- Job: joins one solid wire to a patch panel's circuit board when the wire is punched down, without stripping.
- Datum: centre of its hole, on the board's face; z away from the board.
- Board: 1.6 thick, hole 1.1 across, soldered on the far side.
- Plastic block around it: slit 3 long and at least 0.5 wide, open from the board to z 10.2; a floor stops the wire at z 7. It must stay in the block until soldered.
- Wire: copper 0.41 to 0.64, insulation 0.8 to 1.1, lying square to the slit's length.
- It must still grip the thinnest wire after holding the thickest.
- Current: 1.5 A.
- Neighbours: 3.81 mm pitch.
- 4.8 million a year, used indoors at -10 to +60 °C.

At 4.8 million a year the contact should be one flat blank with no bends. It is stamped from 0.4 mm phosphor bronze, which springs, conducts and solders, and is tinned on the reel.

The slot is 0.32 mm wide, 0.09 less than the thinnest copper. Its mouth opens to 1.1 mm, as wide as the thickest insulation, and its edges cut through to the metal. For 0.64 mm wire each beam moves 0.16 mm. An eye, 0.4 wide, carries the split down to z 2.5, which makes the beams 5 mm long up to the wire. I estimate a grip of 4 to 15 N over the range, and a slot of 0.33 after the thickest wire; both are to be tested.

The beams taper towards the tip, from 3 mm overall to 1.8. Shoulders stand on the board, and barbs 0.1 mm proud a side hold the fork in its slit. The 0.8 mm tail has a chamfered end and passes 0.8 beyond the board.

The model, in FreeCAD:

```python
"""Fork contact."""

import FreeCAD as App
import Part
from FreeCAD import Vector

TAIL_L = 2.4
FORK_T, FORK_W, FORK_TIP, FORK_H, FORK_TAIL = 0.4, 3, 1.8, 10, 0.8
FORK_SLOT, FORK_MOUTH, FORK_LEAD = 0.32, 1.1, 0.8
EYE_W, EYE_FROM, EYE_TO, FORK_BARB, BARB_Z = 0.4, 2.5, 6.6, 0.1, 1


def mirrored(half):
    """The corners of a symmetric outline, from those of its right half."""
    return half + [(-x, y) for x, y in reversed(half) if x]


def fork_outline():
    """Right half of a fork (x, z): tail, shoulder, barb and tapered beam, to the tip."""
    barb = FORK_W / 2 + FORK_BARB
    return [(FORK_TAIL / 4, -TAIL_L), (FORK_TAIL / 2, FORK_TAIL / 2 - TAIL_L), (FORK_TAIL / 2, 0), (FORK_W / 2, 0),
            (FORK_W / 2, BARB_Z / 2), (barb, BARB_Z / 2), (barb, BARB_Z), (FORK_W / 2, 2 * BARB_Z),
            (FORK_W / 2, EYE_FROM), (FORK_TIP / 2, FORK_H)]


def fork_throat():
    """Right half of the slot: the mouth cuts the insulation; beams 5 long squeeze the copper with 4 to 15 N, and spring back."""
    return [(FORK_SLOT / 2, EYE_TO - EYE_W), (FORK_SLOT / 2, FORK_H - FORK_LEAD), (FORK_MOUTH / 2, FORK_H)]


def plate(corners, y):
    """A plate from -y to y with the given corners (x, z)."""
    points = [Vector(x, -y, z) for x, z in corners]
    return Part.Face(Part.makePolygon(points + points[:1])).extrude(Vector(0, 2 * y, 0))


# Its shoulders stand on the board at z = 0, and its barbs keep it in the block until it is soldered
fork = plate(mirrored(fork_outline()), FORK_T / 2)
throat = plate(mirrored(fork_throat()), FORK_T)

r = EYE_W / 2
bottom_right = Vector(r, -FORK_T, EYE_FROM + r)
top_right = Vector(r, -FORK_T, EYE_TO - r)
top_left = Vector(-r, -FORK_T, EYE_TO - r)
bottom_left = Vector(-r, -FORK_T, EYE_FROM + r)
eye_wire = Part.Wire([
    Part.LineSegment(bottom_right, top_right).toShape(),
    Part.Arc(top_right, Vector(0, -FORK_T, EYE_TO), top_left).toShape(),
    Part.LineSegment(top_left, bottom_left).toShape(),
    Part.Arc(bottom_left, Vector(0, -FORK_T, EYE_FROM), bottom_right).toShape(),
])
eye = Part.Face(eye_wire).extrude(Vector(0, 2 * FORK_T, 0))

result = fork.cut(throat).cut(eye)
Part.show(result)
```
